- Two-handed rowing bar for a chest expander. It passes through the hollow grip of a plastic handle and turns freely there.
- Sizes are from the bar's middle.
- The handle is 110 mm wide; its bore is 16.4 mm at the middle and widens to 17.4 mm at the ends.
- A soft grip is pushed onto each end until it meets the grip's floor at 207 mm. Each has an inner bead, 0.4 mm high with a 2.5 mm radius, 6 mm from that floor.
- Each hand pulls with 110 N at 158 mm; twice that must leave no bend.
- The whole product has to stay light.
- Sweaty hands will touch it. 50,000 a year.

Stock 16 mm tube runs in the bore with 0.4 mm of play at its tightest, so it needs no turning along its length. The grips' floors set the length at 414 mm.

The bending is greatest in the middle: 110 N x 158 mm = 17,400 N·mm. A 1.2 mm wall gives 192 mm³, so 90 MPa in use and 181 MPa at double load, under the 235 MPa of mild steel. The tube weighs about 180 g; a solid bar would weigh 650 g.

A ring groove 0.4 mm deep, 6 mm from each end, takes the grip's bead. It leaves 0.8 mm of wall where there is hardly any bending. Both rims are chamfered 0.4 mm, so that they don't cut the soft grips as these go on. The tube is sawn, grooved on a lathe and chromed against sweat.

The part in CadQuery (millimetres):

```python
"""Pull bar."""

import cadquery as cq

SKIN = 3
TUBE_D = 16
BAR_WALL = 1.2
TUBE_CHAMFER = 0.4
RING_X, RING_R, RING_H = 6, 2.5, 0.4  # the grip's bead catches in a groove there
GRIP_X = 106
GRIP_L = 104
BAR_L = 2 * (GRIP_X + GRIP_L - SKIN)


def ring_grooves(d, length):
    """The rings that cut a groove near each end of a tube along X."""
    x, y = length / 2 - RING_X, d / 2 - RING_H + RING_R
    return (
        cq.Workplane("XY")
        .pushPoints([(-x, y), (x, y)])
        .circle(RING_R)
        .revolve(360, (0, 0, 0), (1, 0, 0))
    )


bar = (
    cq.Workplane("YZ")
    .circle(TUBE_D / 2)
    .circle(TUBE_D / 2 - BAR_WALL)
    .extrude(BAR_L / 2, both=True)
    .faces("<X or >X")
    .edges()
    .chamfer(TUBE_CHAMFER)
    .cut(ring_grooves(TUBE_D, BAR_L))
)

result = bar
```
